Please design the block that shares out regulated air in the stand of an air-floated surface plate. A short nipple on the regulator's outlet carries it.

Levels are below the axis of the inlet, which faces right. The front and rear ports lie 15 mm left of the inlet face.

| Port | Faces | Level | Thread, stud length |
|---|---|---|---|
| Nipple from regulator | right | 0 | R1/4, 9 mm |
| Elbow to one height valve | left | 0 | G1/8, 6 mm |
| Relief valve, 6 mm bore | rear | 22 mm | R1/4, 9 mm |
| Tee to two height valves | rear | 46 mm | G1/8, 6 mm |
| Gauge | front | 62 mm | R1/8, 8 mm |

A cross member passes 30 mm above the inlet axis. The air is dry, at 5.5 bar; the relief valve opens at 6.5 bar. Each height valve's tube has a 4 mm bore. One block goes into each stand, so 40 a year.

Five ports on four sides can all meet one upright hole, so square bar is enough. At 40 a year I saw it from 6061-T6, drill and tap it, then tumble and anodise it. Aluminium keeps it near 0.2 kg on the nipple.

- **Bar, 30 mm square:** a 9 mm stud ends 6 mm from the middle, clear of the gallery's 4.4 mm radius. In a 25 mm bar it would end at 3.5 mm and stand in the air's way.
- **Gallery, 8.8 mm:** this is also the G1/8 tapping size, so the open top takes a stock R1/8 plug. Its 61 mm² exceeds the relief valve's 28 mm² plus 25 mm² for the tee's two tubes.
- **Top, 18 mm above the inlet axis:** the 10 mm of thread tapped for the plug ends 1.4 mm above the inlet's thread.
- **Length, 92 mm:** the gallery runs 3 mm past the gauge's axis, and 6 mm of metal remains under the drill point.

CAD program (CadQuery, mm):

```python
"""Manifold. One upright gallery, plugged at the top; the inlet faces +x at z = 0."""

import math

import cadquery as cq

CONE = 0.3  # height of a 118 degree drill point, in diameters
PORT_D = 9.73
PORT_CORE = 8.8
PORT_TAP = 10
MAIN_D = 13.157
MAIN_CORE = 11.8
MAIN_TAP = 14
MAIN_DRILL = 17
MANIFOLD_W = 30
MANIFOLD_TOP = 18
MANIFOLD_L = 92
MANIFOLD_MAINS, MANIFOLD_PORTS = [(0, 0), (90, 22)], [(180, 0), (90, 46), (270, 62)]
GALLERY_L = MANIFOLD_TOP + MANIFOLD_PORTS[-1][1] + 3


def drilled(body, plane, d, depth, tap, tap_depth):
    """Cuts a blind hole down from the plane, with the drill's point and a tapped part."""
    bore = cq.Workplane(plane).circle(d / 2).extrude(-depth)
    point = cq.Solid.makeCone(
        d / 2, 0, CONE * d, pnt=plane.toWorldCoords((0, 0, -depth)), dir=plane.zDir * -1
    )
    thread = cq.Workplane(plane).circle(tap / 2).extrude(-tap_depth)
    return body.cut(bore).cut(cq.Workplane(obj=point)).cut(thread)


def side_port(angle, reach, z):
    """A port that looks outward from the z axis."""
    x, y = math.cos(math.radians(angle)), math.sin(math.radians(angle))
    return cq.Plane(origin=(reach * x, reach * y, z), xDir=(0, 0, -1), normal=(x, y, 0))


MAINS, BRANCHES = [[side_port(angle, MANIFOLD_W / 2, -depth) for angle, depth in ports] for ports in (MANIFOLD_MAINS, MANIFOLD_PORTS)]

top = cq.Plane(origin=(0, 0, MANIFOLD_TOP), xDir=(1, 0, 0), normal=(0, 0, 1))
manifold = cq.Workplane(top).rect(MANIFOLD_W, MANIFOLD_W).extrude(-MANIFOLD_L)
manifold = drilled(manifold, top, PORT_CORE, GALLERY_L, PORT_D, PORT_TAP)
for port in MAINS:
    manifold = drilled(manifold, port, MAIN_CORE, MAIN_DRILL, MAIN_D, MAIN_TAP)
for port in BRANCHES:
    manifold = drilled(manifold, port, PORT_CORE, MANIFOLD_W / 2, PORT_D, PORT_TAP)

result = manifold
```
